- White upper skin of a small camera drone; covers the plug hatch and satellite receiver, which must see the sky through it.
- Datum: y forward, z up from the floor, x = 0 in the middle.
- Its edge follows the body's rim (y, z, half width): -68.5, 103.3, 3; -49, 97, 13.8; -14, 88.3, 17; 15, 81, 18.2; 40, 70, 18.5; 59.5, 52, 18.5; 46, 28.5, 18.5; 28, 15.8, 18.2, where the belly cover starts.
- Body slot on top: 1.8 wide, y -1.6 to 18, with 1.2 mm skin behind it.
- Nose: a 1.4 mm gap between two bosses, crossed by a 1.7 mm screw at y 53, z 51.5.
- Camera ball, radius 12.5, at y 45.5, z 34; looks from level to 45° down with a 90° lens and a 16:9 picture.
- A dark strip 1.2 thick lies flush on the centreline, z 41.1 to 83.8; it is 3.6 wide at the top end and widens to 4.6 at the nose.
- Goes on from the front. 50,000 a year.

The receiver needs a skin without metal, so this is plain white ABS, injection moulded. The shell is 1.3 mm thick and wraps from the tail over the nose to the chin. It goes on from the front, and the mould opens the same way, so hook, lug and openings all run along y. Only the screw hole lies across and needs a small slide.

One screw is enough because the rear is hooked. A tongue 1.1 mm thick reaches back to y -5.5 under the body's skin. A nose lug, 1.3 mm thick at its tip, enters the 1.4 mm gap and takes the screw through a 1.9 mm hole.

The chin opening is about 21 mm wide and reaches z 42, 8 mm above the level lens's axis, with rounded corners. The edge stands 12.5 mm ahead of the lens's glass, so the level view is free to 32° above the axis (8 / 12.5 = 0.64), while a 16:9 picture 90° wide takes in 29°. An edge at z 40 would free only 28°, and the canopy would show along the picture's top. The recess for the dark strip starts at z 43, which leaves 1 mm of skin above the opening. The strip's designer is asked to shorten it by 2 mm at its lower end, so that it starts at z 43.1 instead of 41.1. Behind the dark strip the skin steps inward, because the 1.2 mm recess would otherwise leave only 0.1 mm.

CAD program (FreeCAD, mm):

```python
"""Canopy."""

import math
import FreeCAD as App
import Part
from FreeCAD import Vector

DRAFT = 0.6
CLEAR = 1.9
RIM = [(-68.5, 103.3, 3, 1.5, 1.15, 1.2), (-67, 102.8, 6, 3.5, 1.4, 1.6), (-64, 101.8, 8.8, 5.5, 1.8, 2.2), (-58, 99.8, 11.7, 7.5, 2.6, 3.3),
       (-49, 97, 13.8, 9, 3.5, 4.5), (-32, 92.5, 15.8, 10, 4.2, 5.4), (-14, 88.3, 17, 11, 4.1, 5.3), (2, 84.5, 17.8, 11.5, 3.7, 4.8),
       (15, 81, 18.2, 11.8, 3.4, 4.5), (28, 76, 18.4, 12.3, 3.4, 4.6), (40, 70, 18.5, 12.8, 3.9, 5.3), (50, 63.5, 18.5, 13.2, 5, 6.7),
       (56.5, 57.7, 18.5, 13.4, 7.2, 10), (59.5, 52, 18.5, 13.5, 9.2, 13.4), (58.5, 46, 18.5, 13.4, 8.3, 12), (54, 38.5, 18.5, 13.2, 6.5, 9.6),
       (46, 28.5, 18.5, 13, 5.6, 8.4), (37, 20, 18.4, 12.5, 4.4, 6.4), (28, 15.8, 18.2, 12, 3.2, 4.4), (15, 14.5, 18, 12, 2.7, 3.4),
       (0, 14.6, 17.7, 12, 2.5, 3.1), (-14, 14.8, 17.2, 11.5, 2.4, 3), (-24, 15, 15.5, 10.5, 2.2, 2.7), (-30, 15.1, 12.3, 8, 1.9, 2.3),
       (-34, 15.2, 8, 5, 1.5, 1.7), (-36.3, 15.2, 3, 1.5, 1.15, 1.2)]
CHIN_ROW = 18  # where the canopy ends and the belly cover begins
SKIN, LAND = 1.3, 1.0  # wall and edge of canopy and belly
VISOR_Z, VISOR_HALF, VISOR_DEEP = (43.6, 83.8), 1.75, 1.2
CHIN_Z, CHIN_HALF, CHIN_R = (15.3, 41.7), 10.5, (10, 4.5)  # with the draft its top reaches z 42, clear of the level camera's picture
NOSE_SCREW = (53, 51.5)


def lean(length, angle=DRAFT):
    return length * math.tan(math.radians(angle))


def box_of(a0, a1, b0, b1):
    return [(a0, b0), (a1, b0), (a1, b1), (a0, b1)]


def outline(points, plane, height, radius=0):
    """A closed wire through the corners; a third number in a corner rounds it."""
    corners = [plane.multVec(Vector(p[0], p[1], height)) for p in points]
    rounds = []
    for p, before, here, after in zip(points, [corners[-1], *corners], corners, [*corners[1:], corners[0]]):
        r = p[2] if len(p) > 2 else radius
        a, b = (before - here).normalize(), (after - here).normalize()
        half = a.getAngle(b) / 2
        back = r / math.tan(half)
        middle = here + (a + b).normalize() * (r / math.sin(half) - r)
        rounds.append((here + a * back, middle, here + b * back))
    edges = []
    for (start, middle, end), following in zip(rounds, [*rounds[1:], rounds[0]]):
        if start != end:
            edges.append(Part.Arc(start, middle, end).toShape())
        edges.append(Part.LineSegment(end, following[0]).toShape())
    return Part.Wire(edges)


def shrunk(points, by):
    """The outline with every side moved inward."""
    turn = math.copysign(1, sum(p[0] * q[1] - q[0] * p[1] for p, q in zip(points, [*points[1:], points[0]])))
    out = []
    for before, here, after in zip([points[-1], *points], points, [*points[1:], points[0]]):
        a, b = (Vector(p[1] - q[1], q[0] - p[0], 0).normalize() * turn for p, q in ((before, here), (here, after)))
        move = (a + b) * (by / (1 + a.dot(b)))
        out.append((here[0] + move.x, here[1] + move.y, *here[2:]))
    return out


def block(points, start, end, plane, draft=DRAFT, radius=0):
    """The outline at start, drawn along the plane's normal to end and narrowing by the draft."""
    far = shrunk(points, lean(abs(end - start), draft))
    return Part.makeLoft([outline(p, plane, h, radius) for p, h in ((points, start), (far, end))], True, True)


def eased(rows, steps):
    """The rows with more between them, on curves that never overshoot."""
    rates = [[v - u for u, v in zip(a, b)] for a, b in zip(rows, rows[1:])]
    slopes = [rates[0], *([2 * p * q / (p + q) if p * q > 0 else 0 for p, q in zip(a, b)] for a, b in zip(rates, rates[1:])), rates[-1]]
    blend = lambda t, a, b, p, q: (1 + 2 * t) * (1 - t) ** 2 * a + t * (1 - t) ** 2 * p + t * t * (3 - 2 * t) * b + t * t * (t - 1) * q
    return [*(tuple(blend(i / steps, *v) for v in zip(rows[k], rows[k + 1], slopes[k], slopes[k + 1])) for k in range(len(rates)) for i in range(steps)), tuple(rows[-1])]


def lefts(points):
    """The unit normal to the left of a line of points, at each of them."""
    return [Vector(a[1] - b[1], b[0] - a[0], 0).normalize() for a, b in zip([points[0], *points], [*points[1:], points[-1]])]


def beside(points, by):
    return [(p[0] + n.x * by, p[1] + n.y * by) for p, n in zip(points, lefts(points))]


def curved(points, corners, plane, height=0):
    """A closed wire: a smooth curve through the points, then straight through the corners."""
    points, corners = ([plane.multVec(Vector(p[0], p[1], height)) for p in row] for row in (points, corners))
    curve = Part.BSplineCurve()
    curve.interpolate(Points=points, Parameters=[float(i) for i in range(len(points))])
    return Part.Wire([curve.toShape(), *Part.makePolygon([points[-1], *corners, points[0]]).Edges])


SIDE = App.Placement(Vector(0, 0, 0), App.Rotation(Vector(0, 1, 0), Vector(0, 0, 1), Vector(1, 0, 0)))  # outlines in y, z, drawn along x
FRONT = App.Placement(Vector(0, 0, 0), App.Rotation(Vector(1, 0, 0), Vector(0, 0, 1), Vector(0, -1, 0)))  # outlines in x, z, drawn along -y


def rim_line(out=0):
    """The rim in side view, run on past both its ends and moved outward."""
    return beside(eased([(-80, 107.2), *[r[:2] for r in (RIM[0], *RIM[3:-3])], (-36, 15.2), (-62, 15.5)], 2), out)


def rim_planes():
    """At each row of the rim, the plane across it: x to the right, y out of the body."""
    points = [Vector(0, *r[:2]) for r in RIM]
    places = [0.0]
    for p, q in zip(points, points[1:]):
        places.append(places[-1] + (q - p).Length)
    curve = Part.BSplineCurve()
    curve.interpolate(Points=points, Parameters=places)
    spine = curve.toShape()
    ways = [spine.tangentAt(u) for u in places]
    return [App.Placement(p, App.Rotation(Vector(1, 0, 0), Vector(0, -way.z, way.y), way * -1)) for p, way in zip(points, ways)]


def crown(wall=0, deep=2, first=0, last=len(RIM) - 1):
    """The white skin round the rim as a solid, or with a wall the room under it."""
    wires = []
    for plane, (_, _, half, panel, crease, top) in list(zip(rim_planes(), RIM))[first:last + 1]:
        band = math.atan2(crease - LAND, half - panel)
        middle = math.atan2(top - crease, panel)
        corner = (panel - wall * math.sin((band + 2 * middle) / 2), crease - wall * math.cos((band + 2 * middle) / 2))
        edge = (half - wall * math.sin(band) - 0.3 * wall, LAND - wall * math.cos(band) + 0.3 * wall * math.tan(band))
        foot = (edge[0] + 0.2, -deep - wall)
        flip = lambda p: (-p[0], p[1])
        wires.append(curved([flip(corner), (0, top - wall), corner], [edge, foot, flip(foot), flip(edge)], plane))
    return Part.makeLoft(wires, True, False, False, 8)


def across_rim(out=0, half=25):
    """All that lies within the rim, across the craft."""
    return Part.makeLoft([curved(rim_line(out), [(-90, 15), (-90, 107)], SIDE, x) for x in (-half, half)], True, True)


def visor_way(grow=0):
    return block(box_of(-VISOR_HALF - grow, VISOR_HALF + grow, VISOR_Z[0] - grow, VISOR_Z[1] + grow), -10, -78, FRONT, -0.55, 1.2 + grow)


def chin_opening():
    corners = [(x, z, r) for z, r, xs in zip(CHIN_Z, CHIN_R, ((-CHIN_HALF, CHIN_HALF), (CHIN_HALF, -CHIN_HALF))) for x in xs]
    return block(corners, -36, -75, FRONT, -DRAFT)


def belly_side(gap=0):
    """What the belly cover takes of the white skin."""
    y, z = RIM[CHIN_ROW][:2]
    return block([(y - gap - 0.9, z + 4), (y - gap + 2.3, z - 10), (-45, z - 10), (-45, z + 4)], -25, 25, SIDE, 0)


canopy = crown()
canopy = canopy.cut(crown(SKIN).cut(visor_way(1.3).cut(crown(SKIN + VISOR_DEEP, 2, 3, 21))))
canopy = canopy.cut([across_rim(), belly_side()])
# a hook under the top for the body's slot, and a lug in the nose for the gap between the two bosses
canopy = canopy.fuse(block(box_of(-0.6, 0.6, 80.5, 95), 1.5, -27, FRONT, -DRAFT).common(crown(SKIN / 2, 8, 3, 12)))
canopy = canopy.fuse(block(box_of(-0.55, 0.55, 80.55, 83.85), 5.5, 1, FRONT, -DRAFT))
canopy = canopy.fuse(block(box_of(-0.65, 0.65, NOSE_SCREW[1] - 3.3, NOSE_SCREW[1] + 3.3), 3.2 - NOSE_SCREW[0], -70.8, FRONT, -DRAFT))
canopy = canopy.removeSplitter()
canopy = canopy.cut(Part.makeCylinder(CLEAR / 2, 4, Vector(-2, *NOSE_SCREW), Vector(1, 0, 0)))
canopy = canopy.cut(visor_way().cut([crown(VISOR_DEEP), across_rim(1)]))
canopy = canopy.cut(chin_opening())

result = canopy
Part.show(result)
```
